The front wheel of a patrol vehicle steers about an upright pin, which is the piece wanted here. Heights are from the inner face of the wheel carrier's lower lug.

1. The carrier's two lugs are 58.5 mm apart, inside to inside. Each has an 8.2 mm hole on the steering axis.
2. Between them is the suspension arm's boss, with bronze bushes of 12 mm bore and 14 mm length. Their middles are at 9 and 49 mm.
3. The pin must turn with the carrier, so that all wear happens in the bushes.
4. The wheel steers up to 36° each way, many thousand times a month.
5. A kerb strike puts up to 0.9 kN across one bush.
6. Grit and water get in. The pin must come out with hand tools.
7. Quantity: 200 a year.

Grit in a bronze bush scores a soft pin, so wear decides the material. I take 42CrMo4, hardened to 50 HRC and then ground. Water rusts this steel when it is bare, and a rusted pin can seize in the bushes. So I have it blackened after grinding, which leaves its size as ground, and oiled when it is fitted and at every service.

Strength is no problem. The 0.9 kN load acts 9 mm from a lug and bends the pin to about 50 MPa.

The pin is a sleeve with a bore of 8.2 mm. An M8 bolt through the lugs clamps it end to end, so it turns with the carrier, and one nut frees it. Its length is the full 58.5 mm between the lugs: the bolt then squeezes the pin, and cannot draw the lugs in on the boss.

The outside is ground to 11.96 mm, which gives 0.04 mm of running play in the bushes. Chamfers of 0.3 mm in the bore's ends clear burrs from the clamped faces. The outer edges have a 0.3 mm chamfer too: with only 0.02 mm of room all round, sharp ones would shave the bronze as the pin goes in.

The part in OpenSCAD (millimetres):

```openscad
// Kingpin, upright along z. z = 0 is its middle, 29.25 above the lower lug's inner face.

$fn = 96;

pin_play = 0.04;
king_bolt = 8;
bolt_play = 0.2;
kingpin_d = 12;
knuckle_t = 5;
knuckle_z = [71, 139.5];

bore = king_bolt + bolt_play;
d = kingpin_d - pin_play;  // ground, then blackened
length = knuckle_z[1] - knuckle_z[0] - 2 * knuckle_t;
c = 0.3;  // chamfers, in the bore and outside

a = bore / 2;
b = d / 2;
h = length / 2;

rotate_extrude()
    polygon([
        [a, c - h], [a + c, -h], [b - c, -h], [b, c - h],
        [b, h - c], [b - c, h], [a + c, h], [a, h - c]
    ]);
```
